Two of these stiffen the joint between a gripper's upright and the round adapter above it, one in front and one behind. Datum: middle of the lower edge on the inner face; x across, y up, mm.
- Upright behind the inner face: 76.2 wide, with M5 slot nuts at x ±19.05, y 18 and 54.
- Side plates, 10 thick, stand against the inner face from x ±38.1 to ±48.1, with M5 threads in their edges at x ±43.1, y 18 and 54.
- Adapter: a groove 10.6 wide with its floor at y 118. M5 screws come down through it at x ±22 and ±35.
- 4 mm air hoses pass through near x 0 at y 101, into a Ø16 bush on the upright.
- The pair carries 45 N m of tilt, plus knocks.
- Room: 130 wide. Light. 100 a year.

The groove takes a plate about 10 mm thick, and an M5 thread in its edge needs about that much too. I mill it from 10 mm 6061.

At the bottom it is 96.2 wide, enough to cover both side plates. It widens to 117 at y 79 and stays so to the top at y 118. That carries the four edge threads, 12 deep, and gives a long bearing in the groove. The top edge has a 0.5 mm chamfer to lead it in.

A notch 26 wide and 27 deep in the top edge lets the hoses through and clears the bush. 

The screw rows need full thickness; the fields between them don't. Two pockets in the inner face, 100 x 24 and 62 x 22, are 6.5 deep and take out about 65 g. They leave 3.5 mm of skin and a smooth outside.

CAD program (build123d, mm):

```python
"""Cheek plate."""

import math
from build123d import *

DOWN = (Align.CENTER, Align.CENTER, Align.MAX)


def tan(angle):
    return math.tan(math.radians(angle))


PIPE, PIPE_PITCH, PIPE_CORE = 9.73, 0.907, 8.8  # 1/8 pipe thread, ISO 228 and ISO 7
PITCH = {2: 0.4, 2.5: 0.45, 3: 0.5, 4: 0.7, 5: 0.8, 6: 1, 8: 1.25, PIPE: PIPE_PITCH}
CORE = {2: 1.6, 2.5: 2.05, 3: 2.5, 4: 3.3, 5: 4.2, 6: 5, 8: 6.8, PIPE: PIPE_CORE}
CLEAR = {2: 2.4, 2.5: 2.9, 3: 3.4, 4: 4.5, 5: 5.5, 6: 6.6, 8: 8.7}
RUN_OUT = 2.5  # pitches of plain core under a blind thread
POINT = 140
LEAD = 0.5  # lead-in chamfer
PROFILE = 76.2
SLOT_PITCH = 38.1
HALF, SLOT_AT = PROFILE / 2, SLOT_PITCH / 2
FOOT_TOP = 73
UPRIGHT_L = 195
ADAPTER_Z = FOOT_TOP + UPRIGHT_L
PLATE_T = 10
GROOVE_DEEP = 3
BRACKET_Z, CHEEK_TOP_W, CHEEK_KNEE = 153, 117, 79
CHEEK_H = ADAPTER_Z + GROOVE_DEEP - BRACKET_Z
CHEEK_NOTCH_W, CHEEK_NOTCH_DEEP, CHEEK_NOTCH_R = 26, 27, 4.2
CHEEK_POCKETS, CHEEK_POCKET_DEEP, POCKET_R = [(74, 100, 24), (36, 62, 22)], 6.5, 5  # height, width and breadth, on the inner face
ROWS = (18, 54)
WALL_AT = HALF + PLATE_T / 2
CHEEK_TOP_SCREWS = (-35, -22, 22, 35)
EDGE_TAP = 12


def bored(d, depth):
    """A flat-bottomed hole down from the current locations."""
    Cylinder(d / 2, depth, align=DOWN, mode=Mode.SUBTRACT)


def drilled(d, depth, point=POINT):
    """A blind hole that ends in the drill's point."""
    bored(d, depth)
    with Locations((0, 0, -depth)):
        Cone(0, d / 2, d / 2 / tan(point / 2), align=DOWN, mode=Mode.SUBTRACT)


def tapped(d, depth, core=None, drill_depth=None, point=POINT):
    bored(d, depth)
    drilled(core or CORE[d], drill_depth or depth + RUN_OUT * PITCH[d], point)


def seat(point, out, x=None):
    """A place whose z points out of a face."""
    return Location(Plane(point, x_dir=x, z_dir=out))


SIDE_SCREWS = [(x, z) for x in (-SLOT_AT, SLOT_AT) for z in ROWS]
CORNER_SCREWS = [(x, z) for x in (-WALL_AT, WALL_AT) for z in ROWS]
CHEEK_SCREWS = SIDE_SCREWS + CORNER_SCREWS


def cheek_outline():
    top, foot = CHEEK_TOP_W / 2, HALF + PLATE_T
    with BuildSketch() as plan:
        Polygon((-foot, 0), (foot, 0), (top, CHEEK_KNEE), (top, CHEEK_H), (-top, CHEEK_H), (-top, CHEEK_KNEE), align=None)
        with Locations((0, CHEEK_H)):
            RectangleRounded(CHEEK_NOTCH_W, 2 * CHEEK_NOTCH_DEEP, CHEEK_NOTCH_R, mode=Mode.SUBTRACT)  # hose way
    return plan.sketch


def cheek_pockets():
    with BuildSketch() as plan:
        for height, width, breadth in CHEEK_POCKETS:
            with Locations((0, height)):
                RectangleRounded(width, breadth, POCKET_R)
    return plan.sketch


with BuildPart() as plate:
    extrude(cheek_outline(), PLATE_T)
    chamfer(plate.edges().filter_by(Axis.X).group_by(Axis.Y)[-1], LEAD)  # leads into the adapter's groove
    extrude(cheek_pockets(), CHEEK_POCKET_DEEP, mode=Mode.SUBTRACT)
    with Locations(*CHEEK_SCREWS):
        Hole(CLEAR[5] / 2)
    with Locations(*[seat((x, CHEEK_H, PLATE_T / 2), (0, 1, 0)) for x in CHEEK_TOP_SCREWS]):
        tapped(5, EDGE_TAP)

result = plate.part
```
